This rod carries the thumb's push, up to 30 N, from a pipette's ejector button to the arm that strips the tip. Heights are from the handle's underside, with the rod raised; it travels 12 mm down. It is guided by a Ø3.3 hole from 0 to 3.5 and a Ø3.2 hole from 62.5 to 65.1. The button's hole ends at 96.6, and its last 6 mm are Ø2.96. A return spring, Ø3.4 inside, lifts the rod through a DIN 6799 ring of size 2.3, 0.6 thick, which must meet the upper guide's underside at 62.5. Below the handle a plastic clip, with a Ø2.2 hole 7 mm deep, takes the push at -7.5. Its two barbs reach in to a radius of 1.1 between -2.05 and -0.5, and the clip is often taken off. Damp is usual, and 20,000 are made yearly.

Both guides are just over 3 mm, so I start from drawn Ø3 bar in 303 stainless and leave most of its surface as it is. Only the ends and two grooves are turned, and the rod is passivated against damp.

At the bottom a pilot of Ø2 and 6.5 mm long centres the clip, and the square shoulder above it delivers the push. A groove of Ø2.1, 2 mm wide, takes the barbs. It is the weakest section in the push's path, and 30 N over 3.5 mm² is 9 MPa. A second groove, Ø2.3 and 0.65 wide, holds the ring at 62.5. Both grooves stay outside the guides over the whole travel, so no edge catches there.

The top 6 mm are knurled for the button, and the end is chamfered to start it. The rod is 110.6 mm long in all.

The model, in FreeCAD:

```python
"""Pushrod, z up from the shoulder that pushes the clip, which lies 7.5 below the handle's underside with the rod raised."""

import FreeCAD as App
import Part
from FreeCAD import Vector
from math import radians, tan

DRAFT = 0.6
SLOPE = tan(radians(DRAFT))
EJECT = 12
WHEEL_Z = 45.2
WHEEL_PITCH = 5.7
DECK_T = 3
CHAMBER_TOP = WHEEL_Z + 3 * WHEEL_PITCH
COLLET_Z = CHAMBER_TOP + DECK_T
PUSH_Y = 17
PUSH_D = 3
THUMB_HOLE = 15.5
ABSORBER_L = 4
LUG_LOW, LUG_TOP = CHAMBER_TOP + PUSH_Y * SLOPE, COLLET_Z - PUSH_Y * SLOPE
THUMB_Z = LUG_TOP + EJECT + ABSORBER_L
RING_GROOVE = 2.3
RING_T = 0.6
CLIP_Z = -7.5
PILOT_D, PILOT_L, SNAP_LOW, SNAP_L, SNAP_D = 2, 6.5, 5.4, 2, 2.1  # the pushrod's end

r, top, ring = PUSH_D / 2, THUMB_Z + THUMB_HOLE - CLIP_Z, LUG_LOW - CLIP_Z

profile = [
    (0, -PILOT_L),
    (PILOT_D / 2 - 0.3, -PILOT_L),
    (PILOT_D / 2, 0.3 - PILOT_L),
    (PILOT_D / 2, 0),
    (r, 0),
]
for low, width, groove_r in (
    (SNAP_LOW, SNAP_L, SNAP_D / 2),
    (ring - RING_T - 0.05, RING_T + 0.05, RING_GROOVE / 2),
):
    profile += [(r, low), (groove_r, low), (groove_r, low + width), (r, low + width)]
profile += [(r, top - 0.3), (r - 0.3, top), (0, top)]

outline = Part.makePolygon([Vector(x, 0, z) for x, z in profile + profile[:1]])
result = Part.Face(outline).revolve(Vector(0, 0, 0), Vector(0, 0, 1), 360)
Part.show(result)
```
